A servomotor drives its gearbox through this pinion, at 3,000 rpm with 9.6 N m and up to 20 N m at peak, reversing, in oil. It meshes with a left-hand helical wheel of 87 teeth, normal module 1 and 11.1° helix, at 53 mm centres for a ratio of 87:17; the wheel's teeth lie 3 to 21 mm in front of the rotor shaft's end face. That shaft end is 22 mm across with a 14 mm bore 27 mm deep, and its first 11 mm may be cut into, before the oil seal's track begins. The works builds 1,200 motors a year.

Seventeen teeth of module 1 have a root only 14.8 mm across. A bore for a shaft would leave little wall, so the pinion is solid and carries a shank that goes into the rotor shaft.

It is turned from 16MnCr5 and hobbed right-handed to suit the wheel. The teeth are case hardened and the shank ground. At 14.03 mm the shank is smaller than the tooth root, so the hob runs out freely over it, and it presses tightly into the 14 mm bore.

The teeth are 23 mm long against the wheel's 18. They overlap it by 2 mm in front and 3 mm behind, so small errors in length do not narrow the contact.

Because the drive reverses, a 5 mm cross hole takes a pin as a second hold. It lies 7 mm inside the shaft, clear of the seal's track. The shank stays soft so that it can be drilled together with the shaft.

CAD program (CadQuery, mm):

```python
"""Motor pinion.

z = 0 is the front end of the teeth, and +z runs toward the motor: the rotor shaft's end face is at z = 23.
PINION_X and CROSS_PIN_X count from the gearbox's output axis, from which that face is 136 away.
"""

from math import acos, atan, cos, degrees, pi, radians, sin, tan
import cadquery as cq

OFFSET = 53  # centre distance of the helical stage
MODULE, PINION_TEETH, WHEEL_TEETH, HELICAL_PLAY = 1, 17, 87, 0.05
HELIX = degrees(acos(MODULE * (PINION_TEETH + WHEEL_TEETH) / (2 * OFFSET)))
WHEEL_HAND = -1  # the helical wheel is left-handed like the bevel pinion on its shaft, so that their thrusts oppose
PINION_X, PINION_W, SHANK_D, SHANK_L, CROSS_PIN_X = 113, 23, 14, 26, 143


def pitch_radius(teeth):
    return MODULE * teeth / cos(radians(HELIX)) / 2


def involute_section(teeth, module, helix=0, pressure=20, play=0):
    """The transverse section of an involute gear, with a tooth on +x."""
    pitch = module * teeth / cos(radians(helix)) / 2
    alpha = atan(tan(radians(pressure)) / cos(radians(helix)))
    base, root, tip = pitch * cos(alpha), pitch - 1.25 * module, pitch + module

    def involute(r):
        a = acos(min(base / r, 1))
        return tan(a) - a

    def half(r):
        return pi / 2 / teeth - play / 2 / pitch + involute(pitch) - involute(r)

    def at(r, angle):
        return (r * cos(angle), r * sin(angle))

    radii = [root + (tip - root) * k / 4 for k in range(5)]
    section = cq.Workplane("XY")
    for k in range(teeth):
        mid, step = 2 * pi * k / teeth, 2 * pi / teeth
        section = (
            section.spline([at(r, mid - half(r)) for r in radii])
            .threePointArc(at(tip, mid), at(tip, mid + half(tip)))
            .spline([at(r, mid + half(r)) for r in radii[::-1]])
            .threePointArc(at(root, mid + step / 2), at(root, mid + step - half(root)))
        )
    return section.close()


def helical_teeth(teeth, width, hand):
    twist = hand * degrees(width * tan(radians(HELIX)) / pitch_radius(teeth))
    return involute_section(teeth, MODULE, HELIX, play=HELICAL_PLAY).twistExtrude(width, twist)


CROSS_PIN_D = 5

shank = (
    cq.Workplane("XY", origin=(0, 0, PINION_W))
    .circle((SHANK_D + 0.03) / 2)
    .extrude(SHANK_L)
    .faces(">Z")
    .chamfer(1)
)
cross_hole = (
    cq.Workplane("YZ", origin=(0, 0, CROSS_PIN_X - PINION_X))
    .circle(CROSS_PIN_D / 2)
    .extrude(SHANK_D, both=True)
)

result = helical_teeth(PINION_TEETH, PINION_W, -WHEEL_HAND).union(shank).cut(cross_hole)
```
